A battery of 280 g stands in the 62 mm bore of a quadcopter's body and comes out from below, by hand and without tools; the part that closes the bore must hold it at 300 N in a hard landing. From the body's rim, four bayonet grooves run from 2.5 to 7.2 mm, out to radius 32.5, with entries 21° long, and need a 25° turn to end at 57.5° and every 90°; two click notches, 0.7 mm deep, lie at 14 and 194°, and two wider ones, just as deep, at 349 and 169°, where the noses go in before the turn. The battery's base is at 21.4 mm on two foam rings, 32 mm outside and 14 mm inside, 7.2 mm thick together when squeezed, and its two 3.4 mm leads curl in the space beneath. It is used outdoors, and 300 are made a year.

Turning by hand and 300 N of load point to a solid plate with lugs. It is 4.5 mm thick, in ABS, filament-printed flat and solid, so that lugs and spring tongues bend along the layers. The four 20° lugs each overlap the body by about 1.25 x 11 mm, which is 5.4 MPa at full load.

Two tongues, cut into the rim, click into the notches. Each is 1.8 mm thick and about 15 mm long from root to nose. A 0.6 mm deflection strains it 1.5 x 1.8 x 0.6 / 15² = 0.7%, which ABS stands. The noses are round, so that they also let go when the floor is turned back. Two 14 mm holes take the fingers.

A hollow pedestal carries the foam. It is 27 mm across at the plate, which leaves a ring for the leads to curl in, and spreads at 45° to the foam's 32 mm, so it prints without support.

The part in CadQuery (millimetres):

```python
"""Battery floor. z = 0 is the plate's underside, 2.5 mm above the body's rim."""

import math
import cadquery as cq

TUBE_BORE = 62
BORE_R = TUBE_BORE / 2
ARM_ANGLES = (45, 135, 225, 315)
FLOOR_Z, FLOOR_T, FLOOR_R = 2.5, 4.5, 30.7
LUG_R = 32.25
LUG_ARC = 20
BAYONET_TURN = 25
LUG_ANGLES = tuple(a + BAYONET_TURN / 2 for a in ARM_ANGLES)
CLICK_ANGLES = (14, 194)
CLICK_DEPTH = 0.6
CLICK_R = 4
TONGUE_T, TONGUE_ARC, TONGUE_TIP, TONGUE_SLIT = 1.8, 29, 6.5, 1
FINGER_D, FINGER_R = 14, 21
PEDESTAL_D, PEDESTAL_T = 27, 2.5
PAD_D = 32
PAD_BORE = 14
PAD_SQUEEZED = 3.6
PACK_Z = 21.4
PEDESTAL_TOP = PACK_Z - 2 * PAD_SQUEEZED


def polar(r, angle):
    return r * math.cos(math.radians(angle)), r * math.sin(math.radians(angle))


def sector(r0, r1, start, arc):
    middle, end = start + arc / 2, start + arc
    return (
        cq.Workplane("XY")
        .moveTo(*polar(r0, start))
        .lineTo(*polar(r1, start))
        .threePointArc(polar(r1, middle), polar(r1, end))
        .lineTo(*polar(r0, end))
        .threePointArc(polar(r0, middle), polar(r0, start))
        .close()
        .extrude(FLOOR_T)
    )


def click_arcs(crest, radius):
    """The round noses of the floor's tongues."""
    return (
        cq.Workplane("XY")
        .pushPoints([polar(crest - radius, a) for a in CLICK_ANGLES])
        .circle(radius)
        .extrude(FLOOR_T)
    )


top, slit = PEDESTAL_TOP - FLOOR_Z, FLOOR_R - TONGUE_T - TONGUE_SLIT
floor = cq.Workplane("XY").circle(FLOOR_R).extrude(FLOOR_T)
for a in LUG_ANGLES:
    floor = floor.union(sector(BORE_R - 2, LUG_R, a - LUG_ARC / 2, LUG_ARC))

# Two spring tongues, whose noses click into the tube at the end of the turn, and trail when it is undone
floor = floor.union(click_arcs(BORE_R + CLICK_DEPTH, CLICK_R))
for a in CLICK_ANGLES:
    floor = floor.cut(sector(slit, slit + TONGUE_SLIT, a - TONGUE_ARC, TONGUE_ARC + TONGUE_TIP + 1))
    floor = floor.cut(sector(slit, LUG_R, a + TONGUE_TIP, 2))

fingers = (
    cq.Workplane("XY")
    .pushPoints([polar(FINGER_R, LUG_ANGLES[0] + 45 + turn) for turn in (0, 180)])
    .circle(FINGER_D / 2)
    .extrude(FLOOR_T)
)
floor = floor.cut(fingers)

# Pedestal, which spreads at 45 degrees to carry the pads
outer, inner = PEDESTAL_D / 2, PEDESTAL_D / 2 - PEDESTAL_T
pedestal = (
    cq.Workplane("XZ")
    .polyline([
        (inner, FLOOR_T), (outer, FLOOR_T), (outer, top - 1 - PAD_D / 2 + outer), (PAD_D / 2, top - 1), (PAD_D / 2, top),
        (PAD_BORE / 2, top), (PAD_BORE / 2, top - 1), (inner, top - 1 - inner + PAD_BORE / 2),
    ])
    .close()
    .revolve(360, (0, 0, 0), (0, 1, 0))
)

result = floor.union(pedestal)
```
